- Under the sheet floor of a tipping box, this part carries the floor on its hinge pin. Two pairs are used.
- Datum: the floor's underside and the inner face of its front skirt.
- Floor: 3 mm sheet with skirts 67 mm deep below the underside. Front and rear skirts are 674 mm apart inside; the bends have a 3 mm inside radius.
- Hinge pin: 20 mm, crosswise, 217 mm behind the front skirt and 37 mm below the floor.
- A 22 mm wide bush turns between the two of a pair, whose facing sides are 24 mm apart.
- Load on each: 880 N spread along its length, and 1.0 kN at the pin; both double over bumps.
- Nothing may hang below the skirts.
- Wet, and out of sight. 4,000 a year.

The floor overhangs the hinge by 460 mm at the rear, so the rib is a beam on edge. It is 6 mm S235 plate, 673 × 63 mm, laser cut.

The overhang gives about 135 N m, or 40 MPa at the section weakened by the pin hole, and twice that over a bump. The rib runs the full length so that its ends can be welded to both skirts and hold them upright. It has 0.5 mm free at each end, and its top corners are cut 6 mm to clear the floor's bends. The lower edge stays 4 mm above the skirts' edge.

The hole is 20.5 mm and leaves 15.7 mm of plate below it. A bar through all the holes keeps them in line during welding, so no later boring is needed.

The model, in OpenSCAD:

```openscad
// Floor rib. z points up and y to the rear: the floor's underside lies at z = 87, and the inner face of its front skirt at y = 3.

$fn = 96;

T = 3;
LIGHT = 6;
BEND = 2 * T; // outside radius of a panel's bend
FIT = 1; // a piece that is welded in between two faces is so much shorter than its room
BASE_Z = 20; // lower edge of the floor's skirts
DEPTH = 680;
SKIRT = 70;
FLOOR_Z = BASE_Z + SKIRT;
ARM_H = 60;
PIVOT_Y = 220; // ahead of the centre of a full load, even one that slopes up to the front wall
PIVOT_Z = BASE_Z + ARM_H / 2;
PIVOT_HOLE = 20.5;
RIB_Z = BASE_Z + 4;

front = T + FIT / 2;
rear = DEPTH - T - FIT / 2;
top = FLOOR_Z - T;

module rib_profile() {
    polygon([
        [front, RIB_Z],
        [rear, RIB_Z],
        [rear, top - BEND],
        [rear - BEND, top],
        [front + BEND, top],
        [front, top - BEND],
    ]);
}

module pivot_hole() {
    translate([PIVOT_Y, PIVOT_Z])
        circle(d = PIVOT_HOLE);
}

// the profile is drawn in y and z
rotate([90, 0, 90])
    linear_extrude(LIGHT, center = true)
        difference() {
            rib_profile();
            pivot_hole();
        }
```
